- Cylinder tube of the hydraulic balancer that relieves a robot's shoulder. Datum: its rear end face.
- Rear block: a 72 mm seat, 5 mm deep, its floor at 0.
- Front block: a 72 mm bore, 12 mm deep, its floor at 305 mm. A 71 × 3 mm O-ring with a back-up ring lies in this bore and seals on the barrel's outside.
- A piston with seal and guide bands for a 63 mm bore slides inside on a 38 mm rod, which leaves through the front block; the piston is put in from the front.
- Four M12 tie rods, 50.9 mm from the axis, clamp the blocks together with 25 kN each.
- Oil at 105 bar on the front side, 160 bar when the relief valve opens; the rear side is vented.
- Plant hall; 1,000 a year.

The pressure is moderate and the shape is a plain tube, so I start from drawn S355 tube, 73.025 mm outside, and hone its bore to 63 mm.

A drawn surface is no seat for an O-ring. Each end is therefore turned to 71.96 mm over 14 mm, which covers the 12 mm front bore; the rest stays as drawn and is painted. The wall there is 4.48 mm, so at 160 bar the hoop stress is 16 × 31.5 / 4.48 = 113 MPa.

The end faces carry the tie rods. After the chamfers about 590 mm² remains, and 100 kN presses it with 170 MPa. At 160 bar the oil acts on the 72 mm circle less the rod and pushes the front block off with 16 MPa × 2,937 mm² = 47 kN, so the joint stays shut.

A lead-in 1 mm deep and 4 mm long lets the piston seal enter uncut. Outside, a chamfer 0.7 mm deep and 2 mm long does the same for the O-ring.

CAD program (CadQuery, mm):

```python
"""Barrel."""

import cadquery as cq

FIT = 0.04
BARREL_D = 73.025
BORE_D = 63
BARREL_X = (95, 400)
BARREL_END, BARREL_CHAMFER = (72, 14), (0.7, 2)  # across or deep, and long
BARREL_LEAD = (1, 4)


def barrel_end(z, way):
    """The turned outside of an end, from its face at z."""
    (d, long), (deep, lead) = BARREL_END, BARREL_CHAMFER
    return [(r, z + way * h) for r, h in (((d - FIT) / 2 - deep, 0), ((d - FIT) / 2, lead), ((d - FIT) / 2, long), (BARREL_D / 2, long))]


r, length, (deep, long) = BORE_D / 2, BARREL_X[1] - BARREL_X[0], BARREL_LEAD

result = (
    cq.Workplane("XZ")
    .polyline(barrel_end(0, 1) + barrel_end(length, -1)[::-1] + [(r + deep, length), (r, length - long), (r, long), (r + deep, 0)])
    .close()
    .revolve(360, (0, 0, 0), (0, 1, 0))
)
```
